- One lamination of a three-phase stepper motor's stator. The 120 mm stack is also the motor's outside, 110 mm square.
- Datum: motor axis; angles from the horizontal, seen from the rear.
- Rotor: 66 mm across, 50 teeth of 2.88°, air gap 0.15 mm. A full step is 1.2°.
- End shields enter the bore with 66.27 mm spigots.
- M6 tie screws on a 112 mm circle at 30°, 120°, 210° and 300°.
- Corners stay free for M8 mounting screws with 16 mm washers, at 45° on circles of 127 to 132 mm.
- Twelve coils, needle-wound from the bore. Each is 4.3 mm thick beside its pole, over a 0.5 mm liner, and lies between 37 and 47.3 mm from the axis.
- The field alternates at up to 833 Hz.
- 720,000 a year.

The alternating field calls for thin, insulated electrical steel: M400-50A, 0.5 mm. At 720,000 a year a progressive die cuts it.

Twelve poles stand 30° apart, which is 4 1/6 rotor pitches. Poles 8 mm wide leave about 2 mm between finished coils. They carry four teeth at 6.9° and three at 7.2° in turn, which opens the slots to 5.5 mm for the needle; four teeth on every pole would leave 3.7 mm. An even count beside an odd one also adds half a pitch, so neighbours are a third of a pitch, 2.4°, out of step, as three phases need.

The bore is 66.3 mm. Corner notches of R12 clear the washers by 2.4 mm. Eight 6.6 mm holes take the tie screws and the stacking fixture's pins, with 4.4 mm of iron left to the slots.

A quarter turn or a flip left for right would lay three teeth over four, so a notch 0.33 mm deep in the top edge marks each sheet's position.

The part in CadQuery (millimetres):

```python
"""Stator sheet. Electrical steel M400-50A, annealed and insulated on both faces as sold."""

from math import cos, radians, sin, tan
import cadquery as cq

FRAME = 110
ARM_W = 68
NOTCH_R = 12
EDGE_R = 3
MARK_X, MARK_W, MARK_DEPTH = -16, 1, 0.4  # a notch in each stator sheet shows its side, and runs along the top as a fine line
TIE_PCD = 112
TIE_ANGLE = 30
TIE_HOLE = 6.6
HOUSING_SCREW_ANGLE = 90 - TIE_ANGLE
SHEET_T = 0.5
ROTOR_D, AIR_GAP = 66, 0.15
BORE_D = ROTOR_D + 2 * AIR_GAP
TEETH, TOOTH_SHARE = 50, 0.4
TOOTH_PITCH = 360 / TEETH
TOOTH_ANGLE = TOOTH_SHARE * TOOTH_PITCH
STATOR_TOOTH_H = 1.6
TOOTH_ROOT_R = 0.5
POLES, POLE_W, SHOE_BACK, SHOE_W = 12, 8, 36, 12
SLOT_BOTTOM, SLOT_FLAT, SLOT_R, SLOT_BOTTOM_R = 47.8, 8.4, 0.8, 2
POLE_PITCH = 360 / POLES
POLE_ANGLES = [POLE_PITCH * (k + 0.5) for k in range(POLES)]
POLE_TEETH = [(4, 6.9), (3, TOOTH_PITCH)]  # count and pitch, on the poles in turn


def polar(r, angle):
    return r * cos(radians(angle)), r * sin(radians(angle))


def circle_of(pcd, count, start):
    return [polar(pcd / 2, start + 360 * k / count) for k in range(count)]


def turned_by(corners, angle):
    c, s = polar(1, angle)
    return [(x * c - y * s, x * s + y * c, r) for x, y, r in corners]


def mirrored_at(corners, angle):
    """The corners mirrored about the line at that angle, in reverse order."""
    return turned_by([(x, -y, r) for x, y, r in reversed(corners)], 2 * angle)


def rounded_path(corners):
    """Each corner as the start, middle and end of the arc that rounds it."""
    path = []
    for before, corner, after in zip([corners[-1], *corners], corners, [*corners[1:], corners[0]]):
        p, r = cq.Vector(*corner[:2]), corner[2]
        a, b = ((cq.Vector(*q[:2]) - p).normalized() for q in (before, after))
        half = a.getAngle(b) / 2
        path.append([p + a * (r / tan(half)), p + (a + b).normalized() * (r / sin(half) - r), p + b * (r / tan(half))])
    return path


def shape_of(corners):
    path = rounded_path(corners)
    start = path[0][-1]
    shape = cq.Workplane("XY").moveTo(start.x, start.y)
    for first, middle, last in [*path[1:], path[0]]:
        shape = shape.lineTo(first.x, first.y).threePointArc((middle.x, middle.y), (last.x, last.y))
    return shape.close()


def cross_corners(arm, notch_r, edge_r):
    """The body's section: a square with notched corners."""
    a, b = FRAME / 2, arm / 2
    quarter = [(a, b, edge_r), (b, b, notch_r), (b, a, edge_r)]
    return [c for k in range(4) for c in turned_by(quarter, 90 * k)]


def stator_corners():
    """The body's section with the marking notch in its top."""
    outline, top = cross_corners(ARM_W, NOTCH_R, EDGE_R), FRAME / 2
    mark = [(MARK_X + MARK_W / 2, top, 0.25), (MARK_X, top - MARK_DEPTH, 0.25), (MARK_X - MARK_W / 2, top, 0.25)]
    return [*outline[:3], *mark, *outline[3:]]


def ear_holes():
    """One place in each of the body's eight ears."""
    return [*circle_of(TIE_PCD, 4, TIE_ANGLE), *circle_of(TIE_PCD, 4, HOUSING_SCREW_ANGLE)]


def tooth_angles(pole):
    count, pitch = POLE_TEETH[pole % 2]
    return [pitch * (k - (count - 1) / 2) for k in range(count)]


def slot_corners(pole):
    """The winding slot after that pole, with its opening into the bore."""
    def side(k):
        u, tip = polar(BORE_D / 2, tooth_angles(k)[-1] + TOOTH_ANGLE / 2)
        back = max(tip, SHOE_W / 2)
        return [
            (u - 1.5, tip - 1.5 * (back - tip) / (SHOE_BACK - u), 0.3),
            (SHOE_BACK, back, 0.3),
            (SHOE_BACK, POLE_W / 2, SLOT_R),
            (SLOT_BOTTOM, POLE_W / 2, SLOT_R),
            (SLOT_BOTTOM, SLOT_FLAT, SLOT_BOTTOM_R),
        ]
    return turned_by([*side(pole), *mirrored_at(side(pole + 1), POLE_PITCH / 2)], POLE_ANGLES[pole])


def tooth_gap(r, pitch, depth, angle):
    """The gap between two teeth on radius r."""
    u, v = polar(r, (pitch - TOOTH_ANGLE) / 2)
    narrow = 0.12
    side = [(u - 1, -v - narrow, 0.3), (r + depth, -v + narrow * abs(r + depth - u), TOOTH_ROOT_R)]
    return turned_by([*side, *mirrored_at(side, 0)], angle)


def stator_gaps():
    return [tooth_gap(BORE_D / 2, POLE_TEETH[k % 2][1], STATOR_TOOTH_H, at + tooth + POLE_TEETH[k % 2][1] / 2)
            for k, at in enumerate(POLE_ANGLES) for tooth in tooth_angles(k)[:-1]]


openings = [*(slot_corners(k) for k in range(POLES)), *stator_gaps()]

result = (
    shape_of(stator_corners())
    .pushPoints([(0, 0)])
    .circle(BORE_D / 2)
    .pushPoints(ear_holes())  # four for the tie screws, four for the pins of the stacking fixture
    .circle(TIE_HOLE / 2)
    .extrude(SHEET_T)
    .cut(cq.Workplane("XY").newObject([shape_of(corners).extrude(SHEET_T).val() for corners in openings]))
)
```
